A round control board, 1.6 mm thick, sits on the aluminium foot of a robot hand. Three M2 × 8 cap screws with 3.8 mm heads pass through it into threads in the foot. We need the piece that goes round each screw and keeps the board's underside 3 mm above the foot, so that solder joints stay clear. Measured from the axis of the nearest screw, a 10.3 mm counterbore in the foot has its centre 8.9 mm away; it must stay open for another screw. The only load is the screw's clamping force. Dry indoor use, 120 pieces a year.

The piece only has to be a short, square-ended column, so it is a plain tube turned from 6061 bar and parted off in one chucking.

The length is the 3 mm asked for. That leaves 8 − 1.6 − 3 = 3.4 mm of screw in the foot's thread. The bore is 2.2 mm, the fine clearance for M2.

The outside is 4 mm, just over the 3.8 mm screw head. The board is then gripped between two rings of nearly the same width and is not bent round the hole. The counterbore's edge lies 8.9 − 5.15 = 3.75 mm from the screw's axis, so a radius of 2 mm leaves about 1.7 mm free.

The part in build123d (millimetres):

```python
"""Board spacer."""

import math
from build123d import *

BOARD_LIFT = 3
THREAD_PITCH = {1.6: 0.35, 2: 0.4, 2.5: 0.45, 3: 0.5, 4: 0.7, 5: 0.8, 8: 1}   # M8 is the fine thread, M8x1
CLEAR = {1.6: 1.8, 2: 2.2, 2.5: 2.7, 3: 3.4, 4: 4.5, 6: 6.6}
UP = (Align.CENTER, Align.CENTER, Align.MIN)


def pilot_depth(bore):
    return bore.depth + 1.5 * THREAD_PITCH[bore.d] + 0.1


def cone_depth(bore):
    """To the point of a countersink or lead-in."""
    return (bore.d / 2 + bore.lead) / math.tan(math.radians(bore.slope))


def cut_bores(bores):
    """Takes the holes out of the part that is being built."""
    for b in bores:
        with Locations(Plane(b.at, z_dir=b.along)):
            if b.depth:
                Cylinder(b.d / 2, b.depth, align=UP, mode=Mode.SUBTRACT)
            if b.kind == "tap" and not b.through:
                Cylinder((b.d - THREAD_PITCH[b.d]) / 2, pilot_depth(b), align=UP, mode=Mode.SUBTRACT)
            if b.kind == "sink" or b.lead:
                Cone(b.d / 2 + b.lead, 0, cone_depth(b), align=UP, mode=Mode.SUBTRACT)


def outline(points, mode=Mode.ADD):
    """A polygon in the sketch that is being built."""
    area = sum(a[0] * b[1] - a[1] * b[0] for a, b in zip(points, [*points[1:], points[0]]))
    Polygon(*(points if area > 0 else points[::-1]), align=None, mode=mode)


def tube_profile(bore, outside, length, edge=0):
    r = outside / 2
    rim = [(r - edge, 0), (r, edge), (r, length - edge), (r - edge, length)] if edge else [(r, 0), (r, length)]
    return [(bore / 2, 0), *rim, (bore / 2, length)]


BOARD_SPACER_PROFILE = tube_profile(CLEAR[2], 4, BOARD_LIFT)
profile = BOARD_SPACER_PROFILE
bores = ()

with BuildPart() as piece:
    with BuildSketch(Plane.XZ):
        outline(profile)
    revolve(axis=Axis.Z)
    cut_bores(bores)

result = piece.part
```
